An outdoor generator has to show its voltage and power on its powder-coated front, where the installer can read them beside the shaft boss. The face there is a shallow cone sloping 5 degrees; the blend at the boss's foot ends about 29 mm from the axis, and the screw pockets begin at 64 mm. The marking must lie flat, survive rain and sun, and go on by hand as the last step of assembly.

Self-adhesive polyester film keeps its size in the wet and needs no holes in a sealed case. It is cut on a steel-rule die.

The shape is a disc 15 mm across, which has no corners to lift. Centred 37.5 mm from the axis, it spans 30 to 45 mm, clear of both the boss's blend and the screw pockets.

The film is 0.1 mm thick, so it can follow the cone. At that radius the face curves at about 37.5 / sin 5° = 430 mm, and over 15 mm it falls away by only 7.5² / (2 x 430) = 0.07 mm. The adhesive holds that easily.

The model, in build123d:

```python
"""Label. The origin is the middle of its adhesive side, 37.5 mm from the shaft's axis; z points squarely out of the sloping face."""

from build123d import *

LABEL_D = 15
LABEL_T = 0.1
UP = (Align.CENTER, Align.CENTER, Align.MIN)

with BuildPart() as label:
    Cylinder(LABEL_D / 2, LABEL_T, align=UP)

result = label.part
```
